Each drive carrier in a server has a lever across its front that locks it in and helps it out. Drive plugs take up to 30 N, and cooling air enters through the lever.

Datum: the pivot's axis at the carrier's mid-height. The pin is 2.04 mm thick, in lugs of 2.6 mm radius, 11.7 mm apart. To the left, 5.45 mm away, is a fixed steel wall, 0.5 mm thick. Its front edge is 0.2 mm ahead of the axis. Its window starts 1.8 mm behind the axis and reaches from 6.1 mm below to 3.1 mm above mid-height. To the right, a sprung button's catch starts at 47.6 mm, its back 3.8 mm ahead, and retreats 2.5 mm. The carrier's face is 5.4 mm ahead of the axis; behind the lever it is cut back to 0.2 mm ahead. A 3.9 mm coil sits on the pin, 2.6 to 5.3 mm above mid-height, with a 7 mm leg to the right. Carriers repeat every 17.1 mm in height. 36,000 a year.

Claw, heel, tongue and air grille in one piece, 36,000 times a year, mean a moulding. PC-ABS is tough enough.

The claw reaches 6.4 mm left of the axis, through the wall's window. As the lever shuts, the claw pulls on the window's front edge over the last 1.8 mm. With 30 N on it, the 2.2 mm thick claw sees about 8 MPa.

Opened 42°, the heel meets the wall's front edge. A pull at the tip then has about 35 mm of arm against 5.45 mm, so, friction aside, roughly 4 N loosens a 30 N plug.

The bar is 5 mm deep and 15.7 mm high. Six slots of 3.7 x 12.6 mm let air through. The rails above and below them see about 10 MPa at 4 N. At the tip a tongue reaches 1.6 mm behind the button's catch, and its steep back cams the button aside.

Recesses clear the lugs and the coil. The bore is 2.25 mm, so the lever turns freely. Three shallow pockets and two 1.8 mm lamp holes complete the face.

The model, in FreeCAD:

```python
"""Lever. The brief's datum, the pivot's axis at mid-height, is at x = -30.3, y = 4.2, z = 8.1; x runs right, y to the rear, z up."""

import math

import FreeCAD as App
import Part
from FreeCAD import Vector

FACE = -1.2
MID = 8.1
DRAFT = 0.6
PIVOT = (-30.3, 4.2)
LEVER_BACK = 3.8
LEVER_END = 16.9
CLAW_X = -36.7
CLAW_Y = 6.5
PIN_HOLE = 2
WIRE = 0.4
COIL_R = 1.75
COIL_Z = 10.95


def block(x, y, z):
    size = [abs(b - a) for a, b in (x, y, z)]
    return Part.makeBox(*size, Vector(min(x), min(y), min(z)))


def drafted(outline, height):
    """The outline at mid-height, extruded up and down with draft; its inner corners become cones."""
    points = [Vector(px, py, MID) for px, py in outline]
    count = len(points)
    inset = height * math.tan(math.radians(DRAFT))
    normals = []  # into the material, one for each side
    for i in range(count):
        a, b = points[i], points[(i + 1) % count]
        normals.append(Vector(a.y - b.y, b.x - a.x, 0).normalize())

    faces = []
    for s in (-1, 1):
        starts, ends, rim = [], [], []
        for i, p in enumerate(points):
            before, after = normals[i - 1], normals[i]
            top = p + Vector(0, 0, s * height)
            if before.cross(after).z < 0:  # an inner corner
                end = top + before * inset
                start = top + after * inset
                middle = top + (before + after).normalize() * inset
                rim.append(Part.Arc(end, middle, start).toShape())
                angle = math.degrees(after.getAngle(before))
                faces.append(Part.makeLine(p, start).revolve(p, Vector(0, 0, 1), angle))
            else:
                end = start = top + (before + after) * (inset / (1 + before.dot(after)))
            ends.append(end)
            starts.append(start)
        for i in range(count):
            j = (i + 1) % count
            rim.append(Part.makeLine(starts[i], ends[j]))
            faces.append(Part.Face(Part.makePolygon([points[i], points[j], ends[j], starts[i], points[i]])))
        faces.append(Part.Face(Part.Wire(Part.sortEdges(rim)[0])))
    return Part.makeSolid(Part.makeShell(faces))


def slot(x, z, length, width, y0, y1):
    """A slot along x, from depth y0 to y1."""
    r = width / 2
    h = length / 2 - r
    a, b = Vector(x - h, y0, z - r), Vector(x + h, y0, z - r)
    c, d = Vector(x + h, y0, z + r), Vector(x - h, y0, z + r)
    wire = Part.Wire([
        Part.makeLine(a, b),
        Part.Arc(b, Vector(x + h + r, y0, z), c).toShape(),
        Part.makeLine(c, d),
        Part.Arc(d, Vector(x - h - r, y0, z), a).toShape(),
    ])
    return Part.Face(wire).extrude(Vector(0, y1 - y0, 0))


def lever_openings():
    front, back = FACE - 1, LEVER_BACK + 1  # the tools stand 1 mm proud
    slope = math.tan(math.radians(1))
    wide = slope * (FACE - front)
    narrow = slope * (back - FACE)
    openings = []
    for i in range(6):
        x = 0.3 + 4.8 * (i - 2.5)
        x0, x1 = x - 3.7 / 2, x + 3.7 / 2
        z0, z1 = MID - 12.6 / 2, MID + 12.6 / 2
        openings.append(Part.makeWedge(
            x0 - wide, front, z0 - wide, z0 + narrow, x0 + narrow,
            x1 + wide, back, z1 + wide, z1 - narrow, x1 - narrow,
        ))
    island = slot(-21.6, 2.9, 9.6, 4.4, front, FACE + 1.4)
    pockets = []
    for i in range(3):
        x = -21.3 + 4.8 * (i - 1)
        pocket = block((x - 3.4 / 2, x + 3.4 / 2), (front, FACE + 1.4), (MID - 12.6 / 2, MID + 12.6 / 2))
        pockets.append(pocket.cut(island))
    windows = [
        Part.makeCylinder(1.8 / 2, back - front, Vector(x, front, 2.9), Vector(0, 1, 0))
        for x in (-24.1, -19.1)
    ]  # lamp windows without light pipes
    return openings + pockets + windows


x, y = PIVOT
lever = drafted([
    (x - 3.9, -0.5), (-28.2, FACE), (LEVER_END, FACE), (LEVER_END, LEVER_BACK), (x + 3.6, LEVER_BACK), (x + 3, y + 2.2),
    (x - 2, y + 4.5), (CLAW_X, y + 4.5), (CLAW_X, CLAW_Y), (x - 3.9, CLAW_Y),
], 7.85)
# the tongue, whose steep back cams the button aside
outline = [(LEVER_END - 1, 0.6), (LEVER_END + 2, 0.6), (LEVER_END + 2, 1.2), (LEVER_END + 0.4, 3.7), (LEVER_END - 1, 3.7)]
tongue = Part.Face(Part.makePolygon([Vector(px, py, MID - 3) for px, py in outline + outline[:1]])).extrude(Vector(0, 0, 6))
lever = lever.fuse(tongue)
for s in (-1, 1):  # room for the lugs
    lever = lever.cut(block((-38, -26.3), (1.2, 10), (MID + s * 5.6, MID + s * 9)))
lever = lever.cut(block((-38, -23), (y - COIL_R - WIRE / 2, 10), (COIL_Z - WIRE / 2, MID + 9)))  # room for the spring
for opening in lever_openings():
    lever = lever.cut(opening)
lever = lever.cut(Part.makeCylinder((PIN_HOLE + 0.25) / 2, 2 * MID, Vector(x, y, 0)))

result = lever
Part.show(result)
```
